Three brass contacts sit in pockets, open at the back, of a moulded 240 V outlet. This part shuts the pockets and holds the contacts against the plug's push of 80 N.

Datum: centre of the outlet's back face, z toward the plug; mm.
- Pockets 9.9 (x) x 6.1 (y), centred at (8, -4), (-8, -4) and (1.5, 4).
- Contact feet at z = 2.
- From one leaf of each contact a tail, 6.3 x 0.8, flat in x, runs backward at (6.5, -1.6), (-6.5, -6.4) and (0, 6.4). Push-on terminals need it free from z = -1.6.
- Four plastic posts, 2.5 across, stand out of the back at (±15, ±8) and can be formed after assembly.
- The closed outlet passes a window of 38.7 x 30.7.
- Creepage between poles at least 2.5. Flame-retardant.
- 16,000 a year, closed by hand.

The terminals leave 1.6 behind the outlet, so the part is a plate of that thickness, 37.8 x 29.8, which clears the window by 0.45 a side. It is PA6-GF30 V0, moulded in a simple open-and-shut tool.

Three pads, 9.5 x 3.8 and 2 high, reach into the pockets and carry the contacts' feet. They also provide the creepage. The pocket walls are only 8 - 6.1 = 1.9 thick, too little alone; with a foot raised by 2 the path is at least 3.9.

Each tail passes a slot of 6.5 x 1.0 and each post a hole of 2.7. All have 0.6 funnels on the inner side, because seven things must enter at once by hand. The posts are then heat-staked.

Taken as a beam between posts 30 apart, the plate sees about 80 x 30 / 4 / (28.8 x 1.6² / 6) = 49 MPa, roughly half of what this nylon bears. The pads have 3° of draft.

The model, in CadQuery:

```python
"""C19 cap. The outlet's back face, the brief's z = 0, lies at z = -20 here; x and y are the brief's."""

import cadquery as cq

FORK_T, FORK_R, FORK_W, FORK_GAP = 0.8, 0.8, 6.3, 4
FORK_STEP = 1.4
LEAF_Y, FORK_MID = (FORK_GAP + FORK_T) / 2, (FORK_STEP + FORK_R + FORK_T) / 2
C19 = {"recess": (35.6, 27.6, 5), "wall": 1.4,
       "poles": [(6.5, -4, 0), (-6.5, -4, 180), (0, 4, 0)],
       "posts": [(15, 8), (-15, 8), (15, -8), (-15, -8)]}
FACE, DRAFT = 3, 0.5
FORK_DEPTH = 21
CAP_T, PAD, PAD_H = 1.6, (9.5, 3.8), 2  # the forks stand on pads, which lengthen the creepage between them
TAB_SLOT = (FORK_W + 0.2, FORK_T + 0.2)
POST_D = 2.5
FOOT_Z = FACE - FORK_DEPTH
BACK_Z = FOOT_Z - PAD_H
CAP_Z = BACK_Z - CAP_T


def forks(kind, dx, dy):
    """The point (dx, dy) of each fork, turned with its pole."""
    places = [cq.Location((x, y, 0), (0, 0, 1), turn) * cq.Location((dx, dy, 0)) for x, y, turn in kind["poles"]]
    return [place.toTuple()[0][:2] for place in places]


kind = C19

w, h, r = kind["recess"]
grown = kind["wall"] - 0.3
outline = cq.Sketch().rect(w + 2 * grown, h + 2 * grown).vertices().fillet(r + grown).reset()
pads = (
    cq.Sketch()
    .push(forks(kind, FORK_MID, PAD[1] / 2 - LEAF_Y - FORK_T / 2))
    .rect(*PAD)
    .reset()
    .vertices()
    .fillet(0.5)
    .reset()
)

cap = cq.Workplane("XY", origin=(0, 0, CAP_Z)).placeSketch(outline).extrude(CAP_T, taper=DRAFT)
tabs = cq.Workplane("XY", origin=(0, 0, CAP_Z)).pushPoints(forks(kind, 0, LEAF_Y)).rect(*TAB_SLOT).extrude(CAP_T)
posts = cq.Workplane("XY", origin=(0, 0, CAP_Z)).pushPoints(kind["posts"]).circle(POST_D / 2 + 0.1).extrude(CAP_T)
cap = cap.cut(tabs).cut(posts)

# funnels for tabs and posts
cap = cap.newObject(cap.faces(">Z").val().innerWires()).edges().chamfer(0.6)

result = cap.union(cq.Workplane("XY", origin=(0, 0, BACK_Z)).placeSketch(pads).extrude(PAD_H, taper=3))
```
